We need the output shaft of an upright gearbox. All heights are from the gearbox's mid-plane.

Inside, it takes a 50 mm machine shaft with a 14 mm key, from the bottom up to +66. Above that, a wedge ring, 55 mm outside, stands from +66 to +79 and is forced outward to grip the shaft's end; a 53 mm flange sits over it.

Outside, two taper bearings of 65 mm bore and 23 mm width go on. The upper stack rests on a face at +41.7; the lower cone's inner face is at -48, with a loose spacer from there to a bevel wheel. The wheel has a 68 mm bore, reaches from -18 to +8, is fitted from below and has a 12 x 22 mm key. Seals for 65 mm run between 75.5 and 85.5 at both ends.

Peak torque is 197 N m, reversing, at up to 322 rpm, with 1 kN downward from the machine shaft. It runs in oil. 2,000 a year.

The wedge ring decides the steel. It spreads the shaft where the keyway's corners leave a wall of only 2.9 mm, so I use heat-treated 42CrMo4 tube, turned, broached and ground.

The outside steps from 65.02 to 68.06 to 75 mm. The wheel thus passes the lower bearing seat freely, presses on over its last stretch, and stops against the collar at +8. That collar's other end, at +41.7, carries the upper bearing. The wheel's seat starts at -17.5, half a millimetre inside the wheel, so the spacer bears on the wheel and not on a step of the shaft.

Press fits outside squeeze the bore. Its two lands are ground to 50.02 mm to allow for the bearings, and between them it is relieved to 50.5 mm under the wheel. A 55 mm counterbore from +66 leaves a shoulder for the ring. The wheel's key lies opposite the long keyway, so the two cuts don't meet. The 184 mm length carries both ends 6.5 mm past the seals.

The model, in CadQuery:

```python
"""Hollow shaft."""

import cadquery as cq

EDGE = 0.5  # lead-in chamfer
WHEEL_PRESS = 0.06
M6 = 0.02
KEYS = {6: (6, 3.5, 2.8), 12: (8, 5, 3.3), 14: (9, 5.5, 3.8)}  # DIN 6885 by width: height, depth in the shaft, depth in the hub
TAPER = {30202: (15, 35, 11.75, 11, 10, 4.7, 14, 11), 32005: (25, 47, 15, 15, 11.5, 5.2, 19, 14), 32013: (65, 100, 23, 23, 17.5, 8.2, 26, 15.5)}
MID = 92  # the mid-plane above the lower end of the hollow shaft
SHAFT_D, SHAFT_BORE, SHAFT_KEY = 65, 50, 14  # bore 50 H7 with a DIN 6885 keyway
BORE_PINCH = 0.02  # the bore's two lands are ground so much wider, for the bearings' cones close them by half of it
RELIEF_D, RELIEF_Z, RELIEF_RAMP = 50.5, (-40, 30), 1  # between the lands, where the wheel's fit closes the bore
CIRCLIP_Z, SHIM = {1: 66, -1: 72}, 1  # the upper bearing lies below the clamp ring, which spreads the shaft
CUP_Z = {side: z - SHIM for side, z in CIRCLIP_Z.items()}
CONE_Z = {side: z - TAPER[32013][2] for side, z in CUP_Z.items()}
GREASE_RING_T = 0.3
COLLAR_D, WHEEL_SEAT_D, WHEEL_KEY, WHEEL_KEY_L = 75, 68, 12, 22
HUB_Z = (-18, 8)
CLAMP_D = 55
CLAMP_Z = 66


def stepped(start, *steps, edge=EDGE, bore=False):
    """Half the section of a shaft or bore from (diameter, end) steps, with its outer corners chamfered."""
    way, points = -1 if bore else 1, []
    radii = [None, *(d / 2 for d, _ in steps), None]
    for (d, end), before, after in zip(steps, radii, radii[2:]):
        r = d / 2
        first, last = (edge if other is None else max(0, min(edge, way * (r - other) / 2)) for other in (before, after))
        points += [(r - way * first, start), (r, start + first)] if first else [(r, start)]
        points += [(r, end - last), (r - way * last, end)] if last else [(r, end)]
        start = end
    return points


def hub_keyway(width, bore, start, end):
    return (
        cq.Workplane("XY", origin=(0, 0, start))
        .box(bore / 2 + KEYS[width][2], width, end - start, centered=(False, True, False))
    )


def key_seat(width, length, d, middle, side=1):
    """The cutter of a closed keyway, from its floor outwards, on the +x or -x side of a shaft."""
    floor = cq.Plane(origin=(side * (d / 2 - KEYS[width][1]), 0, middle), xDir=(0, 0, 1), normal=(side, 0, 0))
    return cq.Workplane(floor).slot2D(length, width).extrude(width)


WHEEL_KEY_Z = sum(HUB_Z) / 2
HOLLOW_SHAFT = stepped(-MID, (SHAFT_D + M6, HUB_Z[0] + EDGE), (WHEEL_SEAT_D + WHEEL_PRESS, HUB_Z[1]), (COLLAR_D, CONE_Z[1] - GREASE_RING_T),
                       (SHAFT_D + M6, MID), edge=2 * EDGE)
LAND_D = SHAFT_BORE + BORE_PINCH
PLAIN_BORE = stepped(-MID, (LAND_D, CLAMP_Z), (CLAMP_D, MID), bore=True)
BORE_RELIEF = [(LAND_D / 2, RELIEF_Z[0]), (RELIEF_D / 2, RELIEF_Z[0] + RELIEF_RAMP), (RELIEF_D / 2, RELIEF_Z[1] - RELIEF_RAMP), (LAND_D / 2, RELIEF_Z[1])]
HOLLOW_SHAFT_BORE = [*PLAIN_BORE[:2], *BORE_RELIEF, *PLAIN_BORE[2:]]

result = (
    cq.Workplane("XZ")
    .polyline([*HOLLOW_SHAFT, *HOLLOW_SHAFT_BORE[::-1]])
    .close()
    .revolve(360, (0, 0, 0), (0, 1, 0))
    .cut(hub_keyway(SHAFT_KEY, SHAFT_BORE, -MID, MID))
    .cut(key_seat(WHEEL_KEY, WHEEL_KEY_L, WHEEL_SEAT_D, WHEEL_KEY_Z, -1))
)
```
